- Main rotor of a two-stage vane vacuum pump. It takes 2.5 N m at 1,410 rpm from a coupling and also drives the second rotor.
- Distances run along the shaft from the housing's front face: F towards the oil case, M towards the motor.
- First stage: F21 to F101, bore 60 mm, centred 5 mm below the shaft. Running gap 0.03 mm at the top, end play 0.06 mm.
- Two opposed vanes, 7.9 mm thick, 22 mm high, 79.86 mm long, with square ends and 10 mm stroke.
- Bronze bushes, 22.00 mm bore: F0.5 to F13.5 and F101.5 to F114.5.
- Lip seals: 22 mm at F13.5 to F20.5, with its lip at F15 to F15.5; 15 mm at M13 to M20.
- Coupling hub: 14 mm bore, M28 to M46, key 5 × 5 × 14.
- Second rotor: end face at F115.75, with a socket 6 × 17 mm, 4 mm deep.
- Gas load: 1 bar across the drum.
- Hot oil and vacuum; 3,000 a year.

Stage and gaps fix the drum at 49.94 × 79.94 mm. Gas pushes it with 0.1 N/mm² × 80 × 50 = 400 N. The bush nearer its centre takes 214 N, or 0.8 MPa on the 12 × 22 mm that bears.

Bushes, lip seals and vanes all rub on this part, so it is 42CrMo4, turned, slotted, nitrided and ground. Centre holes in both ends hold it for grinding, and a 0.3 mm relief beside each drum face lets the wheel run out.

- **Vane slot:** 8 mm wide and right through the axis, so that one set of springs can push both vanes. Its round ends lie beyond the drum, where they can't foul the vanes' square corners. The one towards the motor stops at F17, 1.5 mm short of the seal's lip.
- **Journals:** 21.96 mm, for 0.04 mm of play.
- **Tang:** 5.9 × 12 mm, 4 mm long, 3.5 mm of it in the socket. Even the full 2.5 N m ÷ 7 mm gives about 360 N a side on 3.5 × 5.2 mm, or 20 MPa.
- **Motor end:** steps to 15 and 14 mm, with tapers that spread the seal lips gently.

The model, in OpenSCAD:

```openscad
// First rotor. It lies along z, which points to the motor; z = 0 is the drum's middle, at F61.
// FIRST_X and MIDDLE_X run from the housing's front face, minus towards the oil case.

$fn = 96;

RUN = 0.04;
SLOT_PLAY = 0.1;
SHAFT_SEAL = [15, 24];
SHAFT_END_D = 14;
ROTOR_D = 49.94;
FIRST_L = 80;
PLATE_T = 21;
MIDDLE_T = 25;
JOURNAL_D = 22;
LONG_BUSH = 13;
SHORT_BUSH = 9;
END_PLAY = 0.06;
RELIEF = [0.3, 1.6];
VANE_T = 8;
TANG_D = 12;
TANG_T = 6;
TANG_L = 4;
SHAFT_SHOULDER = 28;
KEY_W = 5;
KEY_L = 14;
KEY_DEEP = 3;
CENTRE_DEEP = 2.5;
POOL_X = (SHORT_BUSH - LONG_BUSH) / 2;  // middle of the gap between the rotors, from the middle of the plate between the stages
FIRST_X = -PLATE_T - FIRST_L / 2;
MIDDLE_X = FIRST_X - FIRST_L / 2 - MIDDLE_T / 2;
HUB_L = 18;
eps = 0.01;

ROTOR_R = ROTOR_D / 2;
JOURNAL_R = (JOURNAL_D - RUN) / 2;
SEAL_R = SHAFT_SEAL[0] / 2;
END_R = SHAFT_END_D / 2 - 0.01;
FIRST_FACE = (FIRST_L - END_PLAY) / 2;
ROTOR_GAP = 0.5;
TANG_ROOT = MIDDLE_X + POOL_X + ROTOR_GAP / 2 - FIRST_X;
JOURNAL_END = 1.5 - FIRST_X;
LAND_END = SHAFT_SHOULDER - FIRST_X;
SHAFT_END = LAND_END + HUB_L;
TANG_END = TANG_ROOT - TANG_L;
KEY_Z = LAND_END + HUB_L / 2;

// With a grinding relief beside each face of the drum.
RELIEF_R = JOURNAL_R - RELIEF[0];
RELIEF_END = FIRST_FACE + RELIEF[1];
FIRST_ROTOR = [
    [0, TANG_ROOT], [JOURNAL_R - 0.5, TANG_ROOT], [JOURNAL_R, TANG_ROOT + 0.5],
    [JOURNAL_R, -RELIEF_END], [RELIEF_R, -RELIEF_END], [RELIEF_R, -FIRST_FACE],
    [ROTOR_R, -FIRST_FACE], [ROTOR_R, FIRST_FACE],
    [RELIEF_R, FIRST_FACE], [RELIEF_R, RELIEF_END], [JOURNAL_R, RELIEF_END],
    [JOURNAL_R, JOURNAL_END - 2], [JOURNAL_R - 1, JOURNAL_END],
    [SEAL_R, JOURNAL_END], [SEAL_R, LAND_END - 1.5], [END_R, LAND_END],
    [END_R, SHAFT_END - 0.5], [END_R - 0.5, SHAFT_END], [0, SHAFT_END]
];

// A solid about z from [radius, z] points.
module turned(points) {
    rotate_extrude() polygon(points);
}

module tang() {
    flat = (TANG_T - SLOT_PLAY) / 2;
    top = TANG_ROOT + 1;  // runs into the journal
    intersection() {
        turned([[0, TANG_END], [TANG_D / 2 - 0.5, TANG_END], [TANG_D / 2, TANG_END + 0.5],
                [TANG_D / 2, top], [0, top]]);
        translate([-TANG_D, -flat, TANG_END - 1])
            cube([2 * TANG_D, 2 * flat, TANG_L + 3]);
    }
}

module vane_slot() {
    hull()
        for (way = [-1, 1])
            translate([0, 0, way * FIRST_L / 2])
                rotate([90, 0, 0])
                    cylinder(d = VANE_T, h = 2 * (ROTOR_R + 1), center = true);
}

module keyway() {
    hull()
        for (way = [-1, 1])
            translate([0, SHAFT_END_D / 2 - KEY_DEEP, KEY_Z + way * (KEY_L - KEY_W) / 2])
                rotate([-90, 0, 0])
                    cylinder(d = KEY_W, h = KEY_W);
}

module centre(end, way) {
    r = CENTRE_DEEP * tan(30);
    turned([[0, end - way * eps], [r, end - way * eps], [r, end], [0, end + way * CENTRE_DEEP]]);
}

difference() {
    union() {
        turned(FIRST_ROTOR);
        tang();
    }
    vane_slot();
    keyway();
    centre(TANG_END, 1);
    centre(SHAFT_END, -1);
}
```
